Four belts carry glass over a cutting table, and this cross beam, at the front of the frame that rises and sinks 20 mm with them, supports their front idlers and closes the ends of their four rails. With the idlers' axis and the table's middle plane as datums, belts, idlers and rails lie at ±315 and ±945 mm; the idlers are 131.8 mm in diameter, the rail ends stand 145 mm behind the axis and reach from 5 mm below it to 46 mm above, and each belt loops round the beam 65.9 mm above and below the axis, with a 4 mm rib inside. Fixed side beams stand at ±1408.4 mm, each idler is drawn toward its rail with up to 1.5 kN, and one beam goes into each of 40 tables a year.

Each idler pulls straight toward its own rail, so the beam is mainly squeezed between the two and hardly bent. Room decides its section more than strength does.

Between the idler's rim and the rail ends there are 79 mm. A rectangular S235 tube, 76.2 x 50.8 x 3.2 mm, laid flat, fills that and leaves 2.9 mm at the rim. Its 50.8 mm height stays 40 mm from the belt's inner faces, so neither the belt nor its rib touches it, and it overlaps the rail ends by 30 mm for the welds. Alone it would leave the top 20 mm of each rail end open, so four S235 plates, 38.1 x 20.6 x 3 mm and as wide as the rails, are welded upright on its rear edge and close them. They end 1 mm under the rails' tops, so that the welds there don't stand above the rails, and 17 mm under the belts' ribs. The tube's edge is rounded and would leave a gap under each plate; weld fills it and is ground flush before the beam goes onto the rails, and the model shows it filled.

The tube is sawn to 2806.8 mm. That leaves 5 mm at each side beam, so the frame can rise freely.

CAD program (CadQuery, mm):

```python
"""End beam. The origin is the middle of the tube, level with the idlers' axis and 106.9 mm behind it; X runs across the table, Y toward the rails."""

import cadquery as cq

SIDE_BEAM_W = 101.6
SIDE_X = 1510
END_BEAM_W, END_BEAM_H, END_BEAM_WALL = 76.2, 50.8, 3.2
LIFT_GAP = 5
BELT_XS = [(i - 1.5) * 630 for i in range(4)]
RAIL_W, PLATE_T, PLATE_TOP = 38.1, 3, 45  # the plates that close the rail ends; their top is above the idlers' axis


def tube_along_x(w, h, wall, length):
    radius = 2 * wall
    outer = cq.Workplane("XY").box(length, w, h).edges("|X").fillet(radius)
    bore = (
        cq.Workplane("XY")
        .box(length, w - 2 * wall, h - 2 * wall)
        .edges("|X")
        .fillet(radius - wall)
    )
    return outer.cut(bore)


# The front of the lift frame; it carries the idlers.
beam = tube_along_x(END_BEAM_W, END_BEAM_H, END_BEAM_WALL, 2 * (SIDE_X - SIDE_BEAM_W - LIFT_GAP))

flat = END_BEAM_H / 2 - 2 * END_BEAM_WALL  # the tube's rounding starts here; each plate is drawn with the weld that fills it
plates = (
    cq.Workplane("XY")
    .pushPoints([(x, END_BEAM_W / 2 - PLATE_T, flat) for x in BELT_XS])
    .box(RAIL_W, PLATE_T, PLATE_TOP - flat, centered=(True, False, False))
)

result = beam.union(plates)
```
